Between the body and each wheel pod of a toy car sits a rigid, hollow elbow that turns through half a turn. It needs a soft cover that looks like a bellows and keeps grit and fingers out.

Distances run from the elbow's bend along either leg:
- The elbow's legs are Ø23, and it bends by 25° from straight, which leaves 155° between them.
- On the pod's leg there is a Ø26 flange at 13.3 to 14.8 mm. The body's leg has a lug that reaches 15.2 mm from the axis.
- The body's collar, Ø34, and the pod's ring, Ø31, both begin at 8.8 mm. The cover turns with the elbow and must not rub on them, nor stand out beyond the collar.

It must stay in place by itself, and go on by hand before the joint is built up. 400,000 a year.

The elbow is rigid, so the sleeve never has to flex in use. It only has to stretch once, when it is fitted. That makes it a simple thick moulding in TPE and not a thin bellows.

The bore follows both legs at 22.5 mm across. On the 23 mm elbow it is stretched by about 2% and holds by its own grip, without glue. It goes on from the pod's end, because the lug is in the way at the other. There it must pass the 26 mm flange, a stretch of 26 / 22.5, or 16%, which TPE takes easily.

Outside, five ribs fan round the bend, 32 mm across at the crests and 28.6 mm in the grooves. They lie close together on the inside of the bend and wide on the outside, as on a real bellows. The sleeve ends 8.5 mm from the bend on each leg, which leaves 0.3 mm to the collar and the ring.

The model, in build123d:

```python
"""Sleeve."""

import functools
import math
from build123d import *

BEND = 25
ELBOW_LEG = 8.5
SLEEVE_R, SLEEVE_ROOT, SLEEVE_RIBS, SLEEVE_GRIP = 16, 14.3, 5, 0.25
JOURNAL_R = 11.5
ELBOW_END = 17.7


def sin(a):
    return math.sin(math.radians(a))


def cos(a):
    return math.cos(math.radians(a))


def tan(a):
    return math.tan(math.radians(a))


def leg(r, start, end, toward_pod, taper=0.0):
    """A round length of one of the elbow's two legs, measured from the bend."""
    way = Vector(-cos(BEND), 0, -sin(BEND)) if toward_pod else Vector(1, 0, 0)
    base = Plane(way * start, x_dir=(0, 1, 0), z_dir=way)
    return Solid.make_cone(r + start * tan(taper), r + end * tan(taper), end - start, base) if taper else Solid.make_cylinder(r, end - start, base)


MITRE = Plane((0, 0, 0), x_dir=(0, 1, 0), z_dir=(cos(BEND / 2), 0, sin(BEND / 2)))


def mitred(r, end, toward_pod, taper=0.0):
    return leg(r, -ELBOW_LEG, end, toward_pod, taper).split(MITRE, Keep.BOTTOM if toward_pod else Keep.TOP)


@functools.cache
def sleeve_skin():
    pivot = Axis((ELBOW_LEG, 0, -ELBOW_LEG / tan(BEND / 2)), (0, -1, 0))
    hoop = lambda r, k: Wire.make_circle(r, Plane((ELBOW_LEG, 0, 0), x_dir=(0, 0, -1), z_dir=(1, 0, 0))).rotate(pivot, BEND * k / SLEEVE_RIBS)
    with BuildPart() as skin:
        add([Solid.make_loft([hoop(SLEEVE_ROOT, k), hoop(SLEEVE_R, k + 0.5), hoop(SLEEVE_ROOT, k + 1)]) for k in range(SLEEVE_RIBS)])
    return skin.part


with BuildPart() as sleeve:
    add(sleeve_skin())
    add([mitred(JOURNAL_R - SLEEVE_GRIP, ELBOW_END, way) for way in (False, True)], mode=Mode.SUBTRACT)

result = sleeve.part
```
